Needed: the insulating front of a three-pole contact deck, which also carries the spring mechanism. Measure in mm from its rim and centre.

- Base spigots 12 x 5 with M6 studs at (±175, ±67), (±48, ±84); tongues 3 x 4 at x -55, 65, from y ±24 to ±76.
- Contacts 15 thick; necks 66 wide leave top and bottom at x -120, 0, 120.
- Carrier 40 high, x -171 to 183, heads at 42. Chutes 14.5 x 31.5 reach 34, at y ±49.75, 16.25 left of each pole.
- Mechanism plate 112 x 188, its back at 54. Behind it: a fork 72 x 52 x 5, centred at y -10, sliding x ±13 plus 6 overrun; a bush 18 wide, 7 long at (0, 30); screw heads 10 wide, 3.75 high at (±42, ±62).
- A bar 22 x 12 joins fork and carrier, and slides with them from x -7 to 19 at y 0, plus the overrun.
- A cover seats at 62.5.
- A flag on the carrier must be seen at x 94.
- A cap has 5 mm pegs at (-85.5, 5.5), (-68.5, -5.5).
- The deck's M6 corner bolts at (±175, ±88) stand 15 above the rim, with nuts on washers 20 wide.
- Phase barriers need grooves 3.5 wide and 11 deep at x ±66.5, top and bottom. Shields need blind holes in the face at y ±87: 6 wide at x -107 and 114, 12 wide at x -82.
- Arcs burn inside; 2,000 a year.

One moulding does two jobs here: a deep tub over the contacts, and a seat for the mechanism. Compression moulded BMC stands the arcs and forms both faces between two mould halves, with 0.5° of draft.

The front face has a well 112.7 x 188.7, 8.5 mm deep, which locates the mechanism plate. A second pocket, 5.5 mm deeper and 111 mm long, gives the fork its stroke and overrun. Small pockets clear the bush and the four screw heads. Only one 62 x 15 slot opens from there into the live deck, for the bar.

Inside, rails guide the carrier and funnelled seats take the chutes. Partitions 8 mm thick have grooves for the tongues. The neck openings taper from 68 mm to about 66.3, so that the mould halves shut off cleanly on their sides. The necks pass with play; screws in the base hold the contacts.

At x 94 a stepped window, 14.5 x 24 outside and 10.5 x 20 inside, gives a pane its ledge. Blind holes take the cap's pegs.

CAD program (CadQuery, mm):

```python
"""Front lid."""

import math
import cadquery as cq

WIDTH = 378
HEIGHT = 200
PITCH = 120
POLES = (-PITCH, 0, PITCH)
JOINT = 131
FACE = 230
DECK = 44  # from the joint to the middle of each deck's contacts
DRAFT, SHUT_OFF = 0.5, 3  # on moulded walls, and on the sides of their openings
LEAN = math.tan(math.radians(DRAFT))
GAP, PLAY = 0.3, 0.4  # clearance between faces, and in holes and guides
STROKE, OVERRUN = 26, 6  # overrun: the most that a hot buffer gives at the end of a throw
SHIFT = -7  # of the closed contacts from their pole's middle, which leaves room for the overrun
BRIDGE_W = 14
CARRIER_L = 316
CARRIER_H = 40
COUPLING_W = 22
COUPLING_T = 12
STROKE_X = SHIFT + STROKE / 2
CONTACT_T = 15
NECK_W = 66
ARC_FINGER = 16
MAIN_FINGER = 13
FINGER_XS = [SHIFT + side * STROKE - BRIDGE_W / 2 for side in (-1, 1)]
BEVEL_XS = (FINGER_XS[0] + ARC_FINGER, FINGER_XS[1] + MAIN_FINGER)
CHUTE_Z = 65.5
CHUTE_L = 31.5
CHUTE_W = 53
CHUTE_X = (0.5, 15)
WALL, CORNER = 4.5, 1.5
NOTCH_X = 162.5
NOTCH_Z = 77
NOTCH_R = 8
STUD_X = 175
STUD_Z = 67
TIE_X, TIE_Z, TIE_BLOCK = 48, 84, (39, 62)  # four more studs clamp the partitions and hold the mechanism
GROOVE_X, GROOVE_W, GROOVE_DEEP = 66.5, 3.5, 11  # takes a phase barrier
PARTITIONS, PARTITION_T, TONGUE_T, TONGUE_H, TONGUE_Z = (-55, 65), 8, 3, 4, (24, 76)
SPIGOT_D = 12
SPIGOT_H = 5
SEAT_Z = NOTCH_Z - WALL
RAIL_TOP, LEDGE, HEADROOM, GROOVE_H = 19, 31.5, 36, 28  # the first three from the contacts' mid-plane
SHIELD_HOLES, SHIELD_Z = ((-107, 6), (-82, 12), (114, 6)), 87  # x and diameter
WINDOW_X, WINDOW_W, WINDOW_H, WINDOW_DEEP = 94, 14.5, 24, 16.5
BASE_DEPTH = DECK - CONTACT_T / 2
FRONT_RIM = JOINT + BASE_DEPTH
GUIDE_X = (SHIFT - CARRIER_L / 2 - OVERRUN - 1.5, WIDTH / 2 - WALL)
STUD_HOLE = 7
SHAFT_Z = 30
PLATE_W, PLATE_H, PLATE_T, LINK_T = 112, 188, 4, 5
PILLAR_D = 12
PILLAR_X = 42
PILLAR_Z = 62
BUSH_D = 18
BUSH_L = 12
BUSH_LIP = 1
FORK_X = (-49, 23)
FORK_Z = (-36, 16)
WELL = 221.5
FORK_FLOOR = WELL - LINK_T - 0.5
CAP_X = -77
CAP_HOLES = ((-8.5, 5.5), (8.5, -5.5))
CAP_PEG = 5


def corners(x, y):
    return [(i * x, j * y) for i in (-1, 1) for j in (-1, 1)]


def at_poles(xs, y):
    return [(pole + x, side * y) for pole in POLES for side in (1, -1) for x in xs]


def drafted(outline, z0, z1, draft=DRAFT):
    """The outline at z0, drawn to z1 and narrowing by the draft."""
    solid = cq.Workplane("XY").placeSketch(outline).extrude(abs(z1 - z0), taper=draft)
    if z1 < z0:
        solid = solid.mirror("XY")
    return solid.translate((0, 0, z0))


def prism(w, h, z0, z1, r=CORNER, draft=DRAFT):
    return drafted(cq.Sketch().rect(w, h).vertices().fillet(r), z0, z1, draft)


def peg(d, z0, z1, draft=DRAFT):
    return drafted(cq.Sketch().circle(d / 2), z0, z1, draft)


def placed(solid, points):
    """A copy of the solid at each point."""
    return cq.Workplane("XY").pushPoints(points).eachpoint(lambda loc: solid.val().moved(loc))


def chamber(upper, z1):
    """A pole chamber from the upper half of its outline, which runs from right to left."""
    points = upper + [(x, -y) for x, y in reversed(upper)]
    return drafted(cq.Sketch().polygon(points + points[:1]).vertices().fillet(1), 0, z1)


STUDS = corners(STUD_X, STUD_Z)
TIES = corners(TIE_X, TIE_Z)

depth, well, fork_floor, ceiling = FACE - FRONT_RIM, WELL - FRONT_RIM, FORK_FLOOR - FRONT_RIM, CONTACT_T / 2 + HEADROOM
mid, band, floor = CONTACT_T / 2, HEIGHT / 2 - WALL, depth - WALL
seat = mid + CHUTE_W / 2 + GAP

# A tub with three pole chambers, the carrier's guide and the seats of the arc chutes
side_x, notch_x, stud_x, stud_z = WIDTH / 2 - WALL, NOTCH_X - WALL, STUD_X - 9, STUD_Z - 9.5
groove_x, groove_z = GROOVE_X + GROOVE_W / 2 + WALL, HEIGHT / 2 - GROOVE_DEEP - WALL
left, right = [(x - PARTITION_T / 2, x + PARTITION_T / 2) for x in PARTITIONS]
chambers = (
    [
        (left[0], SEAT_Z),
        (-TIE_BLOCK[1], SEAT_Z),
        (-TIE_BLOCK[1], groove_z),
        (-groove_x, groove_z),
        (-groove_x, band),
        (-notch_x, band),
        (-notch_x, SEAT_Z),
        (-stud_x, SEAT_Z),
        (-stud_x, stud_z),
        (-side_x, stud_z),
    ],
    [
        (right[0], SEAT_Z),
        (TIE_BLOCK[0], SEAT_Z),
        (TIE_BLOCK[0], band),
        (-TIE_BLOCK[0], band),
        (-TIE_BLOCK[0], SEAT_Z),
        (left[1], SEAT_Z),
    ],
    [
        (side_x, stud_z),
        (stud_x, stud_z),
        (stud_x, SEAT_Z),
        (notch_x, SEAT_Z),
        (notch_x, band),
        (groove_x, band),
        (groove_x, groove_z),
        (right[1], groove_z),
    ],
)
part = prism(WIDTH, HEIGHT, 0, depth, 2)
for upper in chambers:
    part = part.cut(chamber(upper, floor))
part = part.cut(
    placed(prism(GROOVE_W + 2 * LEAN * depth, 2 * GROOVE_DEEP, depth, 0, 1), corners(GROOVE_X, HEIGHT / 2))
)

# Rails
guide_w, rails_w = GUIDE_X[1] - GUIDE_X[0], WIDTH / 2 - 0.6 - GUIDE_X[0] + WALL
rails_x, guide_x = GUIDE_X[0] - WALL + rails_w / 2, sum(GUIDE_X) / 2
part = (
    part.union(prism(rails_w, CARRIER_H + 2 * WALL + 1, floor + 1, mid + RAIL_TOP).translate((rails_x, 0, 0)))
    .cut(
        prism(guide_w, CARRIER_H + 2 * PLAY + 2 * LEAN * (mid + LEDGE), 0, mid + LEDGE, 0.5).translate((guide_x, 0, 0))
    )
    .cut(prism(guide_w - 2 * WALL, GROOVE_H, mid + LEDGE, floor).translate((guide_x, 0, 0)))
)

# Dams between the poles, which only the carrier's screw heads pass
dams = [(x, 0) for x in PARTITIONS]
part = part.union(placed(prism(PARTITION_T, GROOVE_H + 2, floor + 1, mid + LEDGE + 1, 0.5), dams)).cut(
    placed(prism(2 * PARTITION_T, 10, mid + LEDGE, mid + HEADROOM - 0.5), dams)
)

chute_t = CHUTE_X[1] - CHUTE_X[0]
chutes = at_poles([BEVEL_XS[0] + sum(CHUTE_X) / 2], CHUTE_Z - CHUTE_L / 2)
part = part.union(placed(prism(chute_t + 10, CHUTE_L + 10, floor + 1, seat - 8), chutes))
# the seat, whose side shuts the chute's splitter plates in their grooves
part = part.cut(placed(prism(chute_t + 2 * GAP, CHUTE_L + 2 * GAP, seat, seat - 5, 0.5, -DRAFT), chutes))
# a funnel finds the chute
part = part.cut(placed(prism(chute_t + 2 * PLAY, CHUTE_L + 2 * PLAY, seat - 5, seat - 10, 0.5, -15), chutes))
part = part.cut(placed(prism(chute_t - 4, CHUTE_L - 4, seat, floor), chutes))

# Notches, contact openings, and grooves for the tongues that seal the partitions between base and lid
notch = prism(WIDTH - 2 * NOTCH_X, HEIGHT - 2 * NOTCH_Z, depth, 0, NOTCH_R)
opening = prism(NECK_W + 2, 3 * WALL, 0, CONTACT_T + 0.8, draft=SHUT_OFF)
tongue = prism(TONGUE_T + 2 * PLAY, TONGUE_Z[1] - TONGUE_Z[0] + 2 * PLAY, 0, TONGUE_H + 0.5, 1)
part = (
    part.cut(placed(notch, corners(WIDTH / 2, HEIGHT / 2)))
    .cut(placed(opening, at_poles([0], HEIGHT / 2 - WALL / 2)))
    .cut(placed(tongue, [(x, side * sum(TONGUE_Z) / 2) for x in PARTITIONS for side in (-1, 1)]))
    .cut(placed(peg(SPIGOT_D + 2 * PLAY, 0, SPIGOT_H + 0.5), STUDS + TIES))
    .cut(placed(peg(STUD_HOLE + 2 * LEAN * depth, 0, depth), STUDS + TIES))
)

# The well that locates the mechanism
part = (
    part.union(prism(PLATE_W + 2 * WALL + 5, 2 * SEAT_Z + 2, depth - 1, ceiling).translate((2, 0, 0)))
    .union(prism(2 * TIE_BLOCK[0] + WALL, HEIGHT - WALL, depth - 1, ceiling))
    .cut(prism(PLATE_W + 0.7, PLATE_H + 0.7, depth, well, 3))
)
fork = prism(
    FORK_X[1] - FORK_X[0] + STROKE + 2 * OVERRUN + 1, FORK_Z[1] - FORK_Z[0] + 0.6, well, fork_floor, 2
)
coupling_slot = prism(COUPLING_W + STROKE + 2 * OVERRUN + 2, COUPLING_T + 3, ceiling, fork_floor)
part = (
    part.cut(fork.translate(((sum(FORK_X) + STROKE) / 2, sum(FORK_Z) / 2, 0)))
    .cut(coupling_slot.translate((STROKE_X, 0, 0)))
    .cut(peg(BUSH_D + 1.5, well, well + PLATE_T + BUSH_LIP - BUSH_L - 0.5).translate((0, SHAFT_Z, 0)))
    .cut(placed(peg(PILLAR_D, well, fork_floor), corners(PILLAR_X, PILLAR_Z)))  # for the head of a frame screw
)

for x, d in SHIELD_HOLES:
    points = [(x, SHIELD_Z), (x, -SHIELD_Z)]
    part = part.union(placed(peg(d + 2 * WALL, depth - 1, depth - 2 * d - WALL), points)).cut(
        placed(peg(d, depth, depth - 2 * d), points)
    )

part = (
    part.union(prism(WINDOW_W + 2 * WALL, GROOVE_H + WALL, depth - 1, ceiling).translate((WINDOW_X, 0, 0)))
    .cut(prism(WINDOW_W, WINDOW_H, depth, depth - WINDOW_DEEP, 0.5).translate((WINDOW_X, 0, 0)))
    .cut(prism(WINDOW_W - 4, WINDOW_H - 4, ceiling, depth - WINDOW_DEEP).translate((WINDOW_X, 0, 0)))
    .cut(placed(peg(CAP_PEG + GAP, depth, depth - 2.5), [(CAP_X + x, y) for x, y in CAP_HOLES]))
)

result = part
```
